This piece swings a diamond insert vertically, 3 µm each way at 100 kHz, driven by a stack of ceramic rings, and carries 5 N of cutting force (25 a year, each tuned by hand, without wire erosion). Forward from its mounting face and up from the tool axis: four M4 screws at 16 × 26.8 mm and two 3 mm dowels, one 24 above the other, hold it, round a Ø12 cable bore, where its flange squeezes two Ø17 seal discs, and a Ø4 air hose and four leads come through and climb to the stack; the insert, DCGW 070204 with an M2.5 screw, is centred at 101 with its top on the axis; the Ø15 stack stands at 34, from 40.3 to 49.1 high, under a 6.5 mm nut, M5 × 0.5, with 5.2 kN. Covers leave Ø46 narrowing to Ø36 at 54, but only 34.3 mm of height as far as 10, then a window 13.5 wide from −10.5 to 7, and 16.8 mm across round the stack; one cover is fixed by two M3 screws at 3, ±5.5 high, on a side face 19.5 from the middle.

Joints in a vibrating path rub and shift the tuning, so flange, supports, beam and stack's stem are one piece. It is milled from a block of stainless 420, hardened, then ground at flange and stack seat and polished against fatigue.

The beam hangs between two cheeks on four webs, 2 and 2.4 mm thick, placed at its nodes 24 mm apart. The 6 mm gaps are milled with round ends, which gives the webs rounded roots.

The blade, 11.5 × 15 mm, clears the window by at least 1 mm. A 4 mm slit with a Ø7 eye tunes it. The beak under the insert is 3 mm thick, thinning to 2.2, so it whips and multiplies the swing. At the screw it keeps 2.4 mm of thread.

Two flanks 1.1 high locate the insert, and its screw stands 0.1 mm back to draw it in. The keel under the stem is milled 0.4 mm longer than drawn and ground to frequency.

CAD program (build123d, mm):

```python
"""Resonator. One piece: flange, two cheeks, four webs, the beam with its keel and slit blade, and the driver's stem and stud.

The mounting face lies at x = 79, and the tool axis at y = z = 0; x runs forward and z up.
"""

import math
from build123d import *

QUENCH_R = 0.5  # inside corners of what is hardened
NOSE_END = 79
BLADE_T, BLADE_TOP, BLADE_BOTTOM = 11.5, 6, -9
BLADE_END, TOP_CHAMFER, BOTTOM_CHAMFER = 173, 2.5, 1.2
SLIT_W, SLIT_Z, EYE_D, EYE_X = 4, -3, 7, 164.5
SLIT_X = 138  # a tuning size
BEAK_ROOT, BEAK_END = 174.7, 182.2
BEAK_LOW, BEAK_HIGH = -5.4, -4.6  # its underside rises, but leaves the insert screw a diameter of thread
SEAT_R, BEAK_R = 0.5, 1.6  # at the beak's root, above and below
LEDGE_H, LEDGE_END, APEX_W = 1.1, 178.3, 2  # two low flanks locate the insert; upright, they touch it with their top edges
PULL_BACK = 0.1  # the screw stands behind the insert's hole, and draws it into the flanks
TAIL_X = 92.4
TAIL_END = 101.3
KEEL_X, KEEL_END, KEEL_Z = 110.3, 115.3, -12.5
STEM_X, STEM_W, STEM_R = 113, 9.5, 4.5
HEAD_Z, SEAT_Z = 33.7, 40.3
STUD_M, STUD_PITCH, STUD_ROOT_R = 5, 0.5, 0.4
NODES, WEBS, GAP = (104.9, 128.9), (2, 2.4), 6  # milled round-ended, where wire erosion leaves flat webs
FLANGE_D, FLANGE_W, FLANGE_H, FLANGE_END, FLANGE_BORE = 44, 39, 34, 85, 14
GAPS = list(zip([FLANGE_END, *(x + t / 2 for x, t in zip(NODES, WEBS))], [*(x - t / 2 for x, t in zip(NODES, WEBS)), BLADE_END]))
CHEEK_END, CHEEK_TIP = 132.1, 14.4
WAIST_X, WAIST, WAIST_R = 92, 16.7, 8
FRAME_TOP, FRAME_LOW = 11, -12.5  # cheeks and beam are as deep as the covers and the frame screws' key allow
CHEEK_HIP, CHEEK_KNEE, CHEEK_TOE, CHEEK_R = 101, 111, 119.5, 4  # where their slopes start and end
CHANNEL_W = 24  # between the cheeks, under the webs: the lower frame screws and their key pass here
SEAT_SLOT_L, SEAT_SLOT_W = 28, 5  # along the flange: it leaves those screws' heads a flat seat
FRAME_M = 4
FRAME_SCREWS = [(y, z) for y in (-8, 8) for z in (-13.4, 13.4)]
DOWEL_D = 3
DOWEL_PLAY = 0.02
DOWELS = [(0, -12), (0, 12)]
RINGS = 4
RING_D = 15
RING_T = 2
FOIL_T = 0.2
STACK_TOP = SEAT_Z + RINGS * (RING_T + FOIL_T)
NUT_H = 6.5
STUD_TOP = STACK_TOP + NUT_H - 0.5
INSERT_X = 180
INSERT_IC = 6.35
INSERT_T = 2.38
INSERT_ANGLE = 55
INSERT_RELIEF = 7
INSERT_M = 2.5
POCKET_APEX = INSERT_X - (INSERT_IC / 2 - (INSERT_T - LEDGE_H) * math.tan(math.radians(INSERT_RELIEF))) / math.sin(math.radians(INSERT_ANGLE / 2))
ANCHORS = [(82, -5.5), (82, 5.5)]
ANCHOR_M = 3
ANCHOR_TAP_DEPTH = 5.5
ANCHOR_DRILL_DEPTH = 7.5
CORE = {2.5: 2.05, 3: 2.5, 4: 3.3, 5: 4.2, 6: 5, 8: 6.8, 10: 8.5}
CLEAR = {1.6: 1.9, 3: 3.4, 4: 4.5, 8: 9}


def across(x, z=0):
    """The plane across the tool axis at x; its own axes are y and z, and it faces the work."""
    return Plane.YZ.offset(x).shift_origin((x, 0, z))


half, slope = BLADE_T / 2, math.tan(math.radians(INSERT_ANGLE / 2))
beak_tip, ledge, stem_front = half - (BEAK_END - BEAK_ROOT) * slope, LEDGE_H - INSERT_T, STEM_X + STEM_W / 2
with BuildPart() as resonator:
    with BuildSketch() as plan:
        Polygon((FLANGE_END, 0), (BEAK_END, 0), (BEAK_END, beak_tip), (BEAK_ROOT, half), (CHEEK_END + GAP, half),
                (CHEEK_END, half + GAP / 2), (CHEEK_END, CHEEK_TIP), (WAIST_X, WAIST), (FLANGE_END, FLANGE_W / 2), align=None)
        fillet(plan.vertices().sort_by_distance((WAIST_X, WAIST))[0], WAIST_R)
        for start, end in GAPS:  # between beam and cheek
            with Locations(((start + end) / 2, half + GAP / 2)):
                SlotOverall(end - start, GAP, mode=Mode.SUBTRACT)
        with Locations((FLANGE_END, 0)):  # the gap behind the tail, and the slot along the flange
            Rectangle(TAIL_X - FLANGE_END, half + GAP / 2, align=Align.MIN, mode=Mode.SUBTRACT)
        with Locations((FLANGE_END + SEAT_SLOT_W / 2, 0)):
            SlotOverall(SEAT_SLOT_L, SEAT_SLOT_W, rotation=90, mode=Mode.SUBTRACT)
        mirror(about=Plane.XZ)
    extrude(amount=FLANGE_H / 2, both=True)
    with BuildSketch(Plane.XZ) as side:  # the cheeks' outline, which runs on as the blade's
        Polygon((FLANGE_END, FLANGE_H / 2), (CHEEK_HIP, FRAME_TOP), (stem_front, FRAME_TOP), (stem_front, BLADE_TOP), (BEAK_END, BLADE_TOP),
                (BEAK_END, FLANGE_H), (FLANGE_END, FLANGE_H), align=None)
        Polygon((FLANGE_END, -FLANGE_H), (BEAK_END, -FLANGE_H), (BEAK_END, BLADE_BOTTOM), (CHEEK_TOE, BLADE_BOTTOM), (CHEEK_KNEE, FRAME_LOW), (FLANGE_END, FRAME_LOW), align=None)
        for x, z, radius in ((CHEEK_HIP, FRAME_TOP, CHEEK_R), (stem_front, BLADE_TOP, STEM_R), (CHEEK_TOE, BLADE_BOTTOM, CHEEK_R), (FLANGE_END, FRAME_LOW, QUENCH_R)):
            fillet(side.vertices().sort_by_distance((x, z))[0], radius)
    extrude(amount=FLANGE_W, both=True, mode=Mode.SUBTRACT)
    with BuildSketch(Plane.XZ):  # the tail is no higher than the blade
        with Locations((TAIL_END, BLADE_TOP)):
            RectangleRounded(TAIL_END - FLANGE_END, FLANGE_H, QUENCH_R, align=(Align.MAX, Align.MIN))
    extrude(amount=half + GAP / 2, both=True, mode=Mode.SUBTRACT)
    with BuildSketch(across(FLANGE_END + SEAT_SLOT_W / 2, BLADE_BOTTOM)):  # the channel between the cheeks
        RectangleRounded(CHANNEL_W, FLANGE_H, QUENCH_R, align=(Align.CENTER, Align.MAX))
    extrude(amount=CHEEK_END - FLANGE_END, mode=Mode.SUBTRACT)
    with BuildSketch(Plane.XZ) as keel:  # it puts the beam's nodes on the webs
        with Locations(((KEEL_X + KEEL_END) / 2, BLADE_BOTTOM)):
            Rectangle(KEEL_END - KEEL_X, BLADE_BOTTOM - KEEL_Z, align=(Align.CENTER, Align.MAX))
            Rectangle(KEEL_END - KEEL_X + 4 * QUENCH_R, QUENCH_R, align=(Align.CENTER, Align.MIN))
        fillet([keel.vertices().sort_by_distance((x, BLADE_BOTTOM))[0] for x in (KEEL_X, KEEL_END)], QUENCH_R)
    extrude(amount=half, both=True)
    with BuildSketch(Plane.XZ) as nose:  # the insert's seat, the beak's underside and the keyhole slit
        Polygon((BLADE_END - TOP_CHAMFER, BLADE_TOP), (BLADE_END, BLADE_TOP - TOP_CHAMFER), (BLADE_END, ledge), (LEDGE_END, ledge), (LEDGE_END, -INSERT_T),
                (BEAK_END, -INSERT_T), (BEAK_END, BLADE_TOP), align=None)
        Polygon((BLADE_END - BOTTOM_CHAMFER, BLADE_BOTTOM), (BEAK_END, BLADE_BOTTOM), (BEAK_END, BEAK_HIGH), (BLADE_END, BEAK_LOW),
                (BLADE_END, BLADE_BOTTOM + BOTTOM_CHAMFER), align=None)
        for corner in ((BLADE_END, ledge), (LEDGE_END, -INSERT_T)):
            fillet(nose.vertices().sort_by_distance(corner)[0], SEAT_R)
        fillet(nose.vertices().sort_by_distance((BLADE_END, BEAK_LOW))[0], BEAK_R)
        with Locations(((SLIT_X + EYE_X) / 2, SLIT_Z)):
            SlotCenterToCenter(EYE_X - SLIT_X, SLIT_W)
        with Locations((EYE_X, SLIT_Z)):
            Circle(EYE_D / 2)
    extrude(amount=BLADE_T, both=True, mode=Mode.SUBTRACT)
    with BuildSketch(Plane.XY.offset(-INSERT_T)):  # the insert's pocket, relieved round its rear corner
        Polygon((POCKET_APEX, 0), (BEAK_END, -(BEAK_END - POCKET_APEX) * slope), (BEAK_END, (BEAK_END - POCKET_APEX) * slope), align=None)
        with Locations((BLADE_END + SEAT_R, 0)):
            SlotOverall(INSERT_IC, APEX_W, align=(Align.MIN, Align.CENTER))
    extrude(amount=LEDGE_H, mode=Mode.SUBTRACT)
    with BuildSketch(across(NOSE_END)):
        Rectangle(FLANGE_W, FLANGE_H)
        Circle(FLANGE_BORE / 2, mode=Mode.SUBTRACT)
        with Locations(*FRAME_SCREWS):
            Circle(CLEAR[FRAME_M] / 2, mode=Mode.SUBTRACT)
        with Locations(*DOWELS):
            Circle((DOWEL_D + DOWEL_PLAY) / 2, mode=Mode.SUBTRACT)
    extrude(amount=FLANGE_END - NOSE_END)
    with BuildSketch(across(NOSE_END)):  # the corners of flange and cheeks are rounded off to fit the covers
        Circle(FLANGE_D)
        Circle(FLANGE_D / 2, mode=Mode.SUBTRACT)
    extrude(amount=CHEEK_HIP - NOSE_END, mode=Mode.SUBTRACT)
    with BuildPart():  # the stem: a flat neck, which a spanner holds, under a round head
        with BuildSketch(Plane.XZ):
            with Locations((STEM_X, HEAD_Z)):
                Rectangle(STEM_W + 2 * STEM_R, HEAD_Z - FRAME_TOP, align=(Align.CENTER, Align.MAX))
            for way, foot in ((-1, FRAME_TOP), (1, BLADE_TOP)):
                with Locations((STEM_X + way * (STEM_W / 2 + 2 * STEM_R), HEAD_Z)):
                    RectangleRounded(4 * STEM_R, HEAD_Z - foot, STEM_R, align=(Align.CENTER, Align.MAX), mode=Mode.SUBTRACT)
        extrude(amount=half, both=True)
        with BuildSketch(Plane.XY.offset(HEAD_Z - STEM_R)):
            with Locations((STEM_X, 0)):
                Circle(RING_D)
                Circle(RING_D / 2, mode=Mode.SUBTRACT)
        extrude(amount=STEM_R, mode=Mode.SUBTRACT)
    with BuildSketch(Plane.XZ.shift_origin((STEM_X, 0, 0))) as head:
        Polygon((0, HEAD_Z), (RING_D / 2, HEAD_Z), (RING_D / 2, SEAT_Z), (STUD_M / 2, SEAT_Z), (STUD_M / 2, STUD_TOP - STUD_PITCH),
                (STUD_M / 2 - STUD_PITCH, STUD_TOP), (0, STUD_TOP), align=None)
        fillet(head.vertices().sort_by_distance((STUD_M / 2, SEAT_Z))[0], STUD_ROOT_R)
    revolve(axis=Axis((STEM_X, 0, 0), (0, 0, 1)))
    with Locations((INSERT_X - PULL_BACK, 0, -INSERT_T)):
        Hole(INSERT_M / 2)
    with Locations(*[Pos(x, FLANGE_W / 2, z) * Rot(-90, 0, 0) for x, z in ANCHORS]):
        CounterBoreHole(CORE[ANCHOR_M] / 2, ANCHOR_M / 2, ANCHOR_TAP_DEPTH, ANCHOR_DRILL_DEPTH)

result = resonator.part
```
